A track motor's keyed 32 mm shaft carries a wheel hub, which one M10 screw in the shaft's end must keep from sliding off. The part passes the screw's clamping force of 20 kN to the hub. The shaft ends 1 mm below the hub's outer face, and the keyway reaches 19.3 mm from the axis. The hub's face is flat out to a radius of 32 mm, where notches for other screws begin. From that face there are 22 mm to the track's edge, which part and screw head mustn't pass. Wet concrete dust reaches it, and it comes off whenever the drive wheel is changed. Two per machine make 200 a year.

Because the shaft ends short of the hub's face, the clamping force has to bridge a 32 mm opening. That bending sets the thickness.

With the screw's head bearing at a mean radius of 6.75 mm and the hub at 16 mm, the moment across the washer is 20,000 x 9.25 / 3.14 = 59,000 N mm. A disc of 52 mm with an 11 mm hole and 8 mm thickness then sees 59,000 / 437 = 135 MPa. At 4 mm it would see four times that and yield.

The diameter of 52 mm covers the keyway by 6.7 mm and stays 6 mm inside the notches. Washer and screw head together stand out 14.4 mm, within the 22 mm.

It is laser-cut from S355 plate, which needs no turning, and zinc plated, since paint under a clamped face would creep and loosen the screw.

CAD program (FreeCAD, mm):

```python
"""Hub washer."""

import FreeCAD as App
import Part
from FreeCAD import Vector

CLEAR = {3: 3.4, 4: 4.5, 5: 5.5, 6: 6.6, 8: 9, 10: 11, 12: 13.5, 16: 17.5}  # clearance holes, ISO 273
WASHER_T = 8


def disc(d):
    return Part.makeCylinder(d / 2, WASHER_T)


result = disc(52).cut(disc(CLEAR[10]))
Part.show(result)
```
